- Lifts five finished cases together out of their nests, so that a hand can take them.
- Datum: lifting cylinder's axis; z = 0 is the top of its rod with the bar down.
- Cylinder rod: 10 mm diameter, tapped M5, at y = 0. Two guide rods of the same size and thread stand at y = ±105, tops also at z = 0.
- Case tails: 27.9 mm diameter, in a row at x = 27, y = 0, ±55 and ±110. Their ends hang at z = 11 and must not rest on the bar while the cases are pressed.
- Stroke: 25 mm up. The nest plate's underside is at z = 42.
- Pedestals, 16 mm diameter, stand at x = 62, y = ±112.
- Lifting force: 294 N, at worst all on one jammed end case.
- 40 a year.

The bar's top is at z = 10, so 1 mm of air remains under the tails and no pressing force reaches the ejector. The 25 mm stroke then lifts the cases 24 mm, and the bar still stays 7 mm below the nest plate.

The raised top runs from x = -9 to 32. That is 5 mm past the tails' axis, so each case is lifted under its middle while the nest keeps it upright. A length of 270 mm covers all five tails.

If an end case jams, the moment is 294 x 0.11 = 32 N m. At the middle screw hole the 10 mm top keeps at least 31 mm of width, so the stress is 32,300 / (31 x 10² / 6) = 63 MPa. 6061-T6 takes that easily.

I mill it from plate, with one step in the top and one in the underside. The lower lip has five spare fixing holes. Three M5 screws, sunk below the top, hold it to the rods.

The part in CadQuery (millimetres):

```python
"""Ejector bar."""

import cadquery as cq

THREAD = {4: (0.7, 3.3, 4.5, 8, 4.5), 5: (0.8, 4.2, 5.5, 10, 5.5), 6: (1, 5, 6.6, 11, 6.5), 8: (1.25, 6.8, 9, 15, 8.5), 10: (1.5, 8.5, 11, 18, 10.5)}
NEST_PITCH = 55
EJECTOR_L = 270
EJECTOR_T = 10
PACKING_X = 38.5
EJECTOR_SECTION = [(-9, 0), (26, 0), (26, -5), (45, -5), (45, 3), (32, 3), (32, EJECTOR_T), (-9, EJECTOR_T)]
EJECTOR_ROD_Y = 105

result = (
    cq.Workplane("XZ")
    .polyline(EJECTOR_SECTION)
    .close()
    .extrude(EJECTOR_L / 2, both=True)
    .copyWorkplane(cq.Workplane("XY", origin=(0, 0, EJECTOR_T)))
    .rarray(1, EJECTOR_ROD_Y, 1, 3)
    .cboreHole(*THREAD[5][2:])
    .copyWorkplane(cq.Workplane("XY", origin=(PACKING_X, 0, EJECTOR_T)))
    .rarray(1, NEST_PITCH, 1, 5)
    .hole(THREAD[4][2], 2 * EJECTOR_T)  # spare fixing holes
)
```
